Design the cover that keeps a floating clutch nut inside a spinning toy column and also steadies the column's upper end. Heights are from the three bosses it rests on.

The bosses are on a 17 mm radius and take 2.9 mm screws. The column's bore is 42.8 mm there. The nut, 26.8 mm across, has its top at -2.5 mm when engaged. It must be able to rise at least 1.7 mm, and then idles against this part, pressed up by the returning blade; that rub must not lock it. The blade is 14 mm wide and may wander 0.5 mm sideways.

From above, a fixed ABS spigot of 19.2 mm diameter, drafted to 19 mm at its tip, comes down to +3.3 mm, from a floor whose underside is at +9.3 mm. Leave about 1 mm of end float. The whole rotor may lose only 0.83 N mm to friction, so drag here has to be tiny. One goes into each of 200,000 toys a year.

Low drag without grease decides the material. Acetal runs dry on the ABS spigot, while grease in a joint this wide would brake the rotor.

A 2 mm plate, 42.6 mm across, fits the column's bore with 0.1 mm a side, so the bore centres it and the screws only hold it down. A collar rises from the plate to +8.3 mm and runs round the spigot with 0.37 mm of play a side: 0.25 mm, and the draft of both. They overlap by 5 mm, and 1 mm of end float remains above.

Underneath, a ring only 1 mm wide and 0.6 mm high takes the idling nut. It lies close round the central hole, at about 8.3 mm radius. At a friction of 0.2 each newton of lift costs 1.7 N mm there, against 2.7 N mm at the nut's rim. The nut still rises 1.9 mm.

The hole clears the blade by 0.8 mm a side. A two-plate mould, parted at the underside, makes it.

The part in CadQuery (millimetres):

```python
"""Rotor lid. Shuts the nut in and runs on the housing's spigot; the column's bore centres it"""

import cadquery as cq

WALL = 2
PLAY = 0.25  # a side, in running fits
STROKE = 16
CLEAR_D = 3.3
PIN_D = 5
PIN_L = 20
PIN_IN = 12
BASE_H = 38
HUB_H = 36
DOME_H = 78
PAD_H = 1
BLADE_W = 14
SEAT_H = 26
PIVOT_H = 1
NUT_T = 3
NUT_LIFT = 1.9
TOOTH_H = 1.2
BLADE_HOLE_R = BLADE_W / 2 + 0.8  # in housing and lid
THRUST_W, THRUST_H = 1, 0.6  # the lifted nut idles on this ring, too small for friction to lock it
LID_R, LID_SCREWS, LID_AT, CHAMBER_H = 21.3, 3, 17, TOOTH_H + NUT_T + NUT_LIFT + THRUST_H
JOURNAL_R = 9.6
END_FLOAT = 1
NECK_IN = 11  # the heights below, from the toy's underside, set the collar's top
DOME_Z = BASE_H + WALL
PIN_Z = HUB_H - PIN_IN
THRUST_Z = PIN_Z + PIN_L + PIN_D / 2
ROTOR_Z = THRUST_Z + PIN_D / 2 - PIVOT_H
NUT_Z = ROTOR_Z + SEAT_H
LID_Z = NUT_Z + CHAMBER_H
NECK_Z = DOME_Z + DOME_H + PAD_H - NECK_IN
CUP_Z = NECK_Z - STROKE


def circles(part, *corners):
    """The round edges of a part at corners (r, z) of its section."""
    return part.edges("%CIRCLE").filter(
        lambda e: any(abs(e.radius() - r) + abs(e.Center().z - z) < 0.01 for r, z in corners)
    )


hole, bore, top = BLADE_HOLE_R, JOURNAL_R + PLAY, CUP_Z - WALL - END_FLOAT - LID_Z
lid = (
    cq.Workplane("XZ")
    .polyline([(hole, -THRUST_H), (hole + THRUST_W, -THRUST_H), (hole + THRUST_W + THRUST_H, 0), (LID_R, 0), (LID_R, WALL),
               (bore + 1.8, WALL), (bore + 1.7, top), (bore + 0.1, top), (bore, WALL), (hole + 0.1, WALL)])
    .close()
    .revolve(360, (0, 0, 0), (0, 1, 0))
)
lid = circles(lid, (bore + 1.8, WALL), (bore + 0.1, top)).fillet(0.6)
screws = cq.Workplane("XY").polarArray(LID_AT, 90, 360, LID_SCREWS).circle(CLEAR_D / 2).extrude(WALL)

result = lid.cut(screws)
```
